This is the rounded tail of a 1:20 forklift, 20,000 a year, handled indoors.
Datum: x forward from the front axle, z up from the floor, mm.
- Sits on two flat towers at (-105.5, ±12.5), z 37.4, in a tray ±20.9 wide that ends at x -113.2. Screws of 2.2 mm come up through them and enter by 5 mm. They must carry the truck, 5.5 N, when it is picked up by the tail.
- The body ends at x -87. Its lid reaches in to x -96.3, ±24.3 wide, top at z 60 along its edge and 60.8 in its raised middle.
- A grille shell, 1.6 thick, wraps the tail behind x -106.3, from z 39.5 to 56.8, up to 0.4 mm proud of it at the sides and 0.6 to 0.9 mm at the tail, on 2 mm pegs at y ±19, z 48.
- Rear tyres: 31 diameter, centred at x -95, z 15.5, outer faces at y ±32.
- Mass behind the rear axle takes load off the front wheels, which already lift easily when a finger raises the forks.

A solid tail looks natural for a counterweight, but the part above the wheels alone would weigh about 230 g in zinc, most of it behind the rear axle, where it unloads the front wheels. I make it a hollow zinc die casting, open below and painted.

The upper side walls are 2.8 mm thick, because the grille's seat takes 1.6 mm of that and still leaves 1.2 mm. The skirt below has no seat and is only 1.5 to 2.3 mm thick. The seat and the groove above it face the rear, so one slide forms both. The grille's peg holes are 2.25 mm.

Two posts run down from the 2.4 mm top to the towers. Each has a 1.9 mm pilot hole, 5.7 mm deep, in which the screw forms its thread. From above, a 3.2 mm hole cores out the post's thick upper end, and looks like a lifting hole on the real truck. A notch in the front takes the body's lid with about 0.25 mm of room.

The model, in CadQuery:

```python
"""Counterweight."""

from math import radians, tan
import cadquery as cq

DRAFT, FINE = 1, 0.6  # degrees; FINE on the skirt and the grille's seat
WALL = 1.5
PLAY = 0.25
PEG_HOLE = 2 + PLAY
PILOT = 1.9
PILOT_DEPTH = 5.7
ARCH_Z = 35
DECK_Z = 39
UNDER_DECK = DECK_Z - WALL
BODY_REAR = -87
NOTCH_X = -96.5
NOTCH_Y = 24.5
POST_D = 4.8
POST_CORE = 7.5
BASE_TOP = UNDER_DECK - 0.1
WEIGHT, LEDGE, SKIRT = (-87.1, 31.2, -112, -117.4), (-87.2, 33, -113.5, -118.4), (-104, 31.5, -113.5, -117.4)
WEIGHT_Z, LEDGE_Z, SKIRT_Z, SKIRT_ARCH, WEIGHT_LID = 61.7, 38.5, 16.5, -111.8, 2.4
WEIGHT_POSTS, LIFTING_HOLE = [(-105.5, -12.5), (-105.5, 12.5)], 3.2
SEAM_Z, SEAM_INSET = (58.1, 58.9), 0.8
GRILLE_X = -106.3
GRILLE_Z = (39.5, 56.8)
GRILLE_T = 1.6
GRILLE_PEGS = [(-19, 48), (19, 48)]


def slope(angle):
    return tan(radians(angle))


def pad(start, end, outline, draft=0):
    """Extrudes a sketch along z; it narrows from start to end by the draft."""
    return cq.Workplane("XY", origin=(0, 0, start)).placeSketch(outline).extrude(end - start, taper=draft)


def pegs(start, end, centres, d, draft):
    """Round pegs or holes along z, d across at start."""
    h = abs(end - start)
    way = cq.Vector(0, 0, 1 if end > start else -1)
    one = cq.Solid.makeCone(d / 2, d / 2 - h * slope(draft), h, cq.Vector(0, 0, 0), way)
    return (
        cq.Workplane("XY", origin=(0, 0, start))
        .pushPoints(centres)
        .eachpoint(lambda loc: one.moved(loc), True)
    )


def tail(front, y, corner, tip, inset=0, rear=0, r=2.5):
    """Plan of the counterweight: straight sides and a bowed tail."""
    front, y, corner, tip = front - inset, y - inset, corner + rear, tip + rear
    return (
        cq.Sketch()
        .segment((corner, -y), (front, -y))
        .segment((front, -y), (front, y))
        .segment((front, y), (corner, y))
        .arc((corner, y), (tip, 0.0), (corner, -y))
        .assemble()
        .vertices()
        .fillet(r)
    )


def weight_room():
    lower = pad(SKIRT_Z - 1, UNDER_DECK, tail(BODY_REAR, *SKIRT[1:], 1.6, 1.7, 1), DRAFT)
    upper = pad(UNDER_DECK, WEIGHT_Z - WEIGHT_LID, tail(*WEIGHT, 2.8, 3, 1.5), DRAFT)
    return lower.union(upper.faces(">Z").edges().fillet(0.8))


def grille_band():
    """What lies behind the grille's front edge and outside its seat."""
    rear = WEIGHT[3] - 20
    return (
        cq.Workplane("YZ", origin=(rear, 0, sum(GRILLE_Z) / 2))
        .rect(100, GRILLE_Z[1] - GRILLE_Z[0] + 2 * 0.33)
        .extrude(GRILLE_X - rear, taper=FINE)
        .cut(pad(ARCH_Z, WEIGHT_Z, grille_plan(GRILLE_T)))
    )


def grille_plan(inset):
    y, corner, tip = WEIGHT[1] - inset, WEIGHT[2] - 0.3 + inset, WEIGHT[3] - 0.5 + inset
    return (
        cq.Sketch()
        .segment((corner, 0.1 - y), (WEIGHT[0], -y - 0.3))
        .segment((WEIGHT[0], -y - 0.3), (WEIGHT[0], y + 0.3))
        .segment((WEIGHT[0], y + 0.3), (corner, y - 0.1))
        .arc((corner, y - 0.1), (tip, 0.0), (corner, 0.1 - y))
        .assemble()
        .vertices("<X")
        .fillet(2.6 - inset)
    )


def weight_seam():
    """The groove round the tail, above the grille."""
    rear = WEIGHT[3] - 20
    return (
        cq.Workplane("XY", origin=(rear, 0, SEAM_Z[0]))
        .box(GRILLE_X - rear, 100, SEAM_Z[1] - SEAM_Z[0], centered=(False, True, False))
        .cut(pad(ARCH_Z, WEIGHT_Z, tail(*WEIGHT, SEAM_INSET, SEAM_INSET, 1.8)))
    )


weight = pad(ARCH_Z, WEIGHT_Z, tail(*WEIGHT), DRAFT).faces(">Z").edges().fillet(1.2)

ledge = pad(ARCH_Z, LEDGE_Z, tail(*LEDGE, r=1.5), DRAFT).faces(">Z").edges().chamfer(0.45)

arch = (
    cq.Workplane("XZ")
    .polyline([
        (SKIRT_ARCH - 0.3, 10),
        (SKIRT_ARCH, ARCH_Z - 0.5),
        (SKIRT[0] + 1, ARCH_Z),
        (BODY_REAR, ARCH_Z),
        (BODY_REAR, 10),
    ])
    .close()
    .extrude(40, both=True)
    .edges(cq.selectors.NearestToPointSelector((SKIRT_ARCH, 0, ARCH_Z - 0.5)))
    .fillet(7)
)
skirt = pad(ARCH_Z, SKIRT_Z, tail(*SKIRT, r=1.2), FINE).cut(arch)

notch = (
    cq.Workplane("XY", origin=((NOTCH_X - 0.05) / 2, 0, WEIGHT_Z))
    .placeSketch(cq.Sketch().rect(0.05 - NOTCH_X, 2 * (NOTCH_Y + 0.05)).vertices().fillet(1.2))
    .extrude(ARCH_Z - WEIGHT_Z, taper=DRAFT)
)

peg_holes = (
    cq.Workplane("YZ", origin=(WEIGHT[3], 0, 0))
    .pushPoints(GRILLE_PEGS)
    .circle(PEG_HOLE / 2)
    .extrude(WEIGHT[2] + 2 - WEIGHT[3])
)

weight = (
    weight.union(ledge)
    .union(skirt)
    .cut(weight_room())
    .cut(notch)
    .cut(grille_band())
    .cut(weight_seam())
    .cut(peg_holes)
    # The two lifting holes core out the screw posts
    .union(pegs(BASE_TOP, WEIGHT_Z - WEIGHT_LID, WEIGHT_POSTS, POST_D, -DRAFT))
    .cut(pegs(BASE_TOP, BASE_TOP + PILOT_DEPTH, WEIGHT_POSTS, PILOT, DRAFT))
    .cut(pegs(WEIGHT_Z, WEIGHT_Z - POST_CORE, WEIGHT_POSTS, LIFTING_HOLE, 2))
)

result = weight
```
